- The fixed half of a clamp that holds a welding torch on a robot; a new torch must come back to the same place and angle.
- Datum: the torch's axis, at the middle of its grip. The grip is 34 mm across and 36.4 mm long between shoulders, with a 4 mm index hole, 3.5 mm deep, facing the bracket.
- The bracket's seat is a plane 28 mm from the axis, 28 mm wide and 36 mm high. It has M5 threads 9 mm above and below the middle, and two 4 mm dowels, 4.5 mm proud, at (9, 12) and (−9, −12) mm, to the right and up from the middle, looking from the bracket toward the torch.
- The removable half has two M5 screws, 22.5 mm to each side, reaching 10 mm past the axis.
- Load: 50 N across the nozzle's tip, 304 mm below.
- Spatter and heat; low mass counts.
- 200 a year.

Low mass and reamed holes point to 6061, milled from plate. The saddle is 36 mm high, to fit between the torch's shoulders, and 56 mm wide, which leaves 3 mm of metal on each side of the clamp's threads. The outer back corners are cut away by 12 × 13 mm.

The split face stands 0.75 mm back from the axis, so the screws close on the torch and not on the other half.

Two M5 screws hold the saddle from inside the bore. Their counterbores end 5 mm from the back, which puts the heads 1 mm below the torch's surface. The tip load gives 15 N m at the seat, about 500 N on the harder-worked screw, far below its preload.

Dowel holes of 4.02 mm, 6 mm deep in the back, fix the place. A 3.98 mm hole through the middle takes a pressed pin, which enters the torch's index hole and sets its angle.

CAD program (CadQuery, mm):

```python
"""Clamp saddle."""

import cadquery as cq

PITCH = {2: 0.4, 2.5: 0.45, 3: 0.5, 4: 0.7, 5: 0.8, 6: 1, 8: 1.25}
TAP_DRILL = {2: 1.6, 2.5: 2.05, 3: 2.5, 4: 3.3, 5: 4.2, 6: 5, 8: 6.8}
CLEAR = {2: 2.4, 2.5: 2.7, 3: 3.4, 4: 4.5, 5: 5.5, 6: 6.6, 8: 9}
COUNTERBORE = {2: 4.4, 2.5: 4.8, 3: 6, 4: 7.5, 5: 9.5, 6: 11, 8: 14}
POINT = 0.3  # a drill's point, in diameters


def both(size):
    return (-size, size)


def bore(d, z0, z1, at=((0, 0),)):
    return cq.Workplane(ALONG_X).workplane(offset=z0).pushPoints(at).circle(d / 2).extrude(z1 - z0)


def spun(points, at):
    """A section of (radius, z), revolved about z."""
    hole = cq.Workplane("XZ").polyline(points).close().revolve(360, (0, 0), (0, 1)).val()
    return cq.Workplane(ALONG_X).pushPoints(at).eachpoint(lambda loc: hole.moved(loc), True)


def drilled(d, top, depth, at=((0, 0),), way=-1):
    """Blind holes from z = top, with the drill's point."""
    end = top + way * depth
    return spun([(0, top), (d / 2, top), (d / 2, end), (0, end + way * POINT * d)], at)


def tapped(m, top, depth, at=((0, 0),), way=-1, spare=3):
    """Blind threads from z = top, drilled some pitches deeper."""
    core, end = TAP_DRILL[m] / 2, top + way * depth
    floor = end + way * spare * PITCH[m]
    return spun(
        [(0, top), (m / 2, top), (m / 2, end), (core, end), (core, floor), (0, floor + way * POINT * 2 * core)], at
    )


CLAMP_H = 36
CLAMP_W = 56
CLAMP_L = 28
TORCH_D = 34
SADDLE_SCREWS = [(0, z) for z in both(9)]
CAP_SCREWS = [(y, 0) for y in both(22.5)]
CLAMP_GAP = 0.75
SADDLE_DOWELS = [(s * 9, s * 12) for s in both(1)]
DOWEL_DEPTH = 5.5
ALONG_X = "YZ"


def clamp_body(length):
    half = CLAMP_W / 2
    torch = cq.Workplane("XY").circle(TORCH_D / 2).extrude(CLAMP_H / 2, both=True)
    return (
        cq.Workplane("XY")
        .polyline([
            (CLAMP_GAP, -half),
            (length - 12, -half),
            (length, 13 - half),
            (length, half - 13),
            (length - 12, half),
            (CLAMP_GAP, half),
        ])
        .close()
        .extrude(CLAMP_H / 2, both=True)
        .cut(torch)
    )


saddle = (
    clamp_body(CLAMP_L)
    .cut(bore(CLEAR[5], 0, CLAMP_L, SADDLE_SCREWS))
    .cut(bore(COUNTERBORE[5], 0, CLAMP_L - 5, SADDLE_SCREWS))
    .cut(tapped(5, CLAMP_GAP, 11, CAP_SCREWS, 1))
    .cut(drilled(4.02, CLAMP_L, DOWEL_DEPTH + 0.5, SADDLE_DOWELS))
    .cut(bore(3.98, 0, CLAMP_L))
)

result = saddle
```
